This plate hangs a tractor's steered drive in the nose. Origin: steering axis; x left, y rearward.

- Below: a slewing bearing's outer ring, 295 diameter, with twelve M10 screws from underneath on a 270 circle. It needs centring. The inner ring, 227 across, turns flush with its top.
- Through the middle: a turning motor flange, 206 across.
- On top: the steering motor at (153.1, 105.7), pilot 68, four M6 on a 66 square turned 34.6°. Its pinion needs exactly 186 to the axis.
- Underneath: a switch bracket, two M6 at (-218, ±14).
- Support: two ledges, 56 wide, centred at x ±260, with M12 threads at y -35, 60 and 145.

The hood leaves 310 to each side and 180 ahead, its corners rounded to 120; a bulkhead stands at y 176. The tyre pushes up with 8 kN and pulls with 2.4 kN, 366 below. The plate must also offer lifting points for the nose, about 400 kg. Fifty a year.

Two fits decide this part: the bearing's centring and the 186 mm to the steering pinion. So the plate is laser cut from 20 mm S235, and the bearing seat and the 68 mm motor pilot are then machined in one set-up.

The seat is a recess of 295.2, 5 deep, in the underside. It leaves 15 mm of thread for the M10 screws. The 244 bore clears the turning motor flange by 19 all round, and the bearing's inner ring by 8.

The outline is 564 wide, with the front corners cut off to follow the hood. Six 13.5 holes take the M12 screws into the ledges.

Each ledge takes half the 8 kN, and the pull adds up to 2.4 × 366 / 520 = 1.7 kN. At 125 mm from the ledge's screws, the section through recess and pilot (13,200 mm³) sees about 54 MPa. The plate is weakest 35 mm from the axis, where bore, recess and two screw holes leave 3,900 mm³: with 780 N m it would see about 200 MPa alone. S235 of this thickness yields at 225, and the bearing's outer ring, 35 thick and bolted on, takes most of that load. Two M12 threads on opposite sides of the axis take eye bolts.

CAD program (FreeCAD, mm):

```python
"""Drive plate."""

import math
import FreeCAD as App
import Part
from FreeCAD import Vector

STEER_Y = 190
LEDGE_X = 260
LEDGE_BOLTS = (155, 250, 335)
STEER_M = 3
RING_TEETH = 104
STEER_TEETH = 20
SLEW = (160, 295, 35)
SLEW_PCD = (184, 270)
SLEW_HOLES = 12
SHELF_T, SHELF_RECESS, SHELF_SEAT, SHELF_BORE, SHELF_HALF, SHELF_Y, SHELF_CORNER = 20, 5, SLEW[1] + 0.2, 244, 282, (26, 360), (190, 120)
STEER_REACH, STEER_ANGLE = STEER_M * (RING_TEETH + STEER_TEETH) / 2, 10 * 360 / RING_TEETH
STEER_MOTOR = App.Placement(Vector(0, 0, 0), App.Rotation(Vector(0, 0, 1), STEER_ANGLE)) * App.Placement(Vector(STEER_REACH, 0, 0), App.Rotation())
STEER_PILOT = 68
STEER_SCREWS = [(x, y) for x in (-33, 33) for y in (-33, 33)]
SWITCH_SPOTS = [(-218, -14), (-218, 14)]
EYE_BOLTS = [(195, -50), (-195, 50)]  # to hoist the drive out, or the nose for the wheel's bolts
CLEAR = {3: 3.4, 4: 4.5, 5: 5.5, 6: 6.6, 8: 9, 10: 11, 12: 13.5}
LEAD_IN = 0.5


def sin(angle):
    return math.sin(math.radians(angle))


def cos(angle):
    return math.cos(math.radians(angle))


def round_about(diameter, count, start=0.0):
    return [(diameter / 2 * cos(start + 360 * k / count), diameter / 2 * sin(start + 360 * k / count)) for k in range(count)]


def both_sides(half):
    """An outline from its half at positive x."""
    return [*half, *((-x, *rest) for x, *rest in half[::-1] if x)]


def plate(corners, thickness, *holes):
    """A flat cut piece with corners (x, y, radius); holes are (spots, diameter)."""
    points = [Vector(x, y, 0) for x, y, radius in corners]
    piece = Part.Face(Part.makePolygon(points + points[:1])).extrude(Vector(0, 0, thickness))
    for x, y, radius in corners:
        middle = Vector(x, y, thickness / 2)
        piece = piece.makeFillet(radius, [e for e in piece.Edges if e.CenterOfMass.distanceToPoint(middle) < 0.01])
    drills = [
        Part.makeCylinder(diameter / 2, thickness + 2, Vector(x, y, -1))
        for spots, diameter in holes
        for x, y in spots
    ]
    return piece.cut(drills)


def seat(diameter, depth):
    """A flat-bottomed bore from z = 0 up, with its 45 degree lead-in."""
    lead_in = Part.makeCone(diameter / 2 + LEAD_IN, diameter / 2, LEAD_IN)
    bore = Part.makeCylinder(diameter / 2, depth - LEAD_IN, Vector(0, 0, LEAD_IN))
    return lead_in.fuse(bore).removeSplitter()


SLEW_OUTER = round_about(SLEW_PCD[1], SLEW_HOLES, 15)
STEER_AT = tuple(STEER_MOTOR.Base)[:2]
STEER_SPOTS = [tuple(STEER_MOTOR.multVec(Vector(x, y, 0)))[:2] for x, y in STEER_SCREWS]
SHELF_BOLTS = [(x, y - STEER_Y) for x in (-LEDGE_X, LEDGE_X) for y in LEDGE_BOLTS]
SHELF_OUTLINE = both_sides([(SHELF_CORNER[0], SHELF_Y[0] - STEER_Y, 20), (SHELF_HALF, SHELF_CORNER[1] - STEER_Y, 20), (SHELF_HALF, SHELF_Y[1] - STEER_Y, 10)])

shelf = plate(SHELF_OUTLINE, SHELF_T, ([(0, 0)], SHELF_BORE), ([STEER_AT], STEER_PILOT), (SHELF_BOLTS, CLEAR[12]), (SLEW_OUTER, 10), (STEER_SPOTS + SWITCH_SPOTS, 6), (EYE_BOLTS, 12))
shelf = shelf.cut(seat(SHELF_SEAT, SHELF_RECESS))

result = shelf
Part.show(result)
```
